The hitch of a mounted plough has two flat decks, one above the other, with a thick cross beam between them. This part keeps the decks apart.

- The decks are 12 mm plates, and their inner faces must stand 53 mm apart.
- At each of six places an M16 bolt of class 8.8 runs through 18 mm holes in both decks, and is tightened to about 75 kN.
- From the bolt's axis, the cross beam's edge is 42 mm away at the nearest post, and the deck's own edge 30 mm.
- It works outdoors, in mud and rain.
- Needed: 3,000 a year.

The post only has to carry the bolt's clamping force and hold a length. A piece of thick S355 tube does both: it is sawn to 53 mm and painted, with no turning.

The bore is 18 mm, the same as the deck holes, so the M16 bolt passes with 2 mm to spare. The outside is 40 mm. That leaves a ring of 1,002 mm², and 75 kN presses it with 75 MPa, about a fifth of the steel's yield. The ring also spreads the load on the 12 mm deck round the hole.

At a radius of 20 mm the post stays 22 mm clear of the cross beam and 10 mm inside the deck's edge. Both ends are alike, so it can't be fitted the wrong way round.

The part in FreeCAD (millimetres):

```python
"""Deck post."""

import FreeCAD as App
import Part
from FreeCAD import Vector

STACK_PLAY = 3
CROSS_BEAM = 50
DECK_GAP = CROSS_BEAM + STACK_PLAY
POST = (40, 18, DECK_GAP)


def tube(outside, bore, length):
    """Round stock standing on z = 0."""
    return Part.makeCylinder(outside / 2, length).cut(Part.makeCylinder(bore / 2, length))


result = tube(*POST)
Part.show(result)
```
